A hospital robot's two driven wheels hang on swing arms, and this part is the fixed axis on which both arms swing a few degrees, close above wet floors. Measured from the robot's middle, two aluminium blocks hold it, centred 135.5 mm to each side, each 24 mm wide with a 12 mm bore and a level 4 mm cross hole through the bore's axis; outside them each arm's flanged plastic bushes, 12 mm in bore, reach from 147.6 to 172.4 mm, followed by a 1 mm steel shim, and the arm must stay on under 400 N of side force with at most 0.5 mm of end play. At worst one arm pushes up with 250 N at 160 mm and adds a bending moment of 27.5 N m in the same sense; 200 are needed a year.

Bending sizes this part. At the cross hole, 24.5 mm inboard of the arm's middle, the moment is 27.5 + 250 × 0.0245 = 33.6 N m. The 4 mm hole lies level, on the neutral axis, and takes only about 6% off the section modulus, so the stress is about 215 MPa. C45 yields at 340 MPa or more.

I cut it from 12 mm h9 bright bar, modelled at 11.97 mm, which fits bores and bushes as drawn, so the diameter needs no turning. Bare C45 rusts above wet floors, so the finished shaft is zinc plated, 5 to 8 µm thick. That adds up to 0.016 mm to the diameter, so the bar may measure at most 11.98 mm before plating, to stay under 12 mm. The length is 355 mm.

A circlip groove near each end, 11.5 mm in diameter and 1.1 mm wide, keeps shim and arm on with 0.4 mm of end play. Its shoulder has 8.7 mm², so 400 N presses it with 46 MPa, and 2.8 mm of shaft remains outside it. Chamfers of 0.5 mm lead the ends into the bushes.

CAD program (CadQuery, mm):

```python
"""Cross shaft. Stands still, pinned in both pivot blocks; a swing arm turns on each end, behind a shim and a circlip.
Drawn standing: z runs across the robot from its middle, and y is up in the robot."""

import cadquery as cq

ARM_X, ARM_T = 160, 22.8
PIVOT_D = 12
BUSH_FLANGE = 1
END_PLAY = (0.1, 0.3)  # inboard and outboard of an arm
CROSS_PIN = 4
SHAFT_D, SHAFT_L = PIVOT_D - 0.03, 355  # bright bar 12 h9
ARM_SHIM = (18, 1)  # DIN 988
ARM_CLIP_T, ARM_CLIP_GROOVE = 1, (11.5, 1.1)  # DIN 471
PIVOT_BLOCK = (24, 44, 42)
LEAD_IN = 0.5
SIDES = (1, -1)

PIVOT_BLOCK_X = ARM_X - ARM_T / 2 - END_PLAY[0] - BUSH_FLANGE - PIVOT_BLOCK[0] / 2
ARM_SHIM_X = ARM_X + ARM_T / 2 + BUSH_FLANGE + END_PLAY[1]
ARM_CLIP_X = ARM_SHIM_X + ARM_SHIM[1]
SHAFT_GROOVE = (ARM_CLIP_X + ARM_CLIP_T - ARM_CLIP_GROOVE[1], ARM_CLIP_X + ARM_CLIP_T)  # its flanks, from the shaft's middle

part = cq.Workplane("XY").circle(SHAFT_D / 2).extrude(SHAFT_L / 2, both=True)
part = part.faces("<Z or >Z").edges().chamfer(LEAD_IN)

for side in SIDES:
    z0, z1 = sorted(side * flank for flank in SHAFT_GROOVE)
    groove = (
        cq.Workplane("XY")
        .workplane(offset=z0)
        .circle(PIVOT_D)
        .circle(ARM_CLIP_GROOVE[0] / 2)
        .extrude(z1 - z0)
    )
    part = part.cut(groove)

cross_pins = (
    cq.Workplane("YZ")
    .pushPoints([(0, side * PIVOT_BLOCK_X) for side in SIDES])
    .circle(CROSS_PIN / 2)
    .extrude(PIVOT_D / 2, both=True)
)

result = part.cut(cross_pins)
```
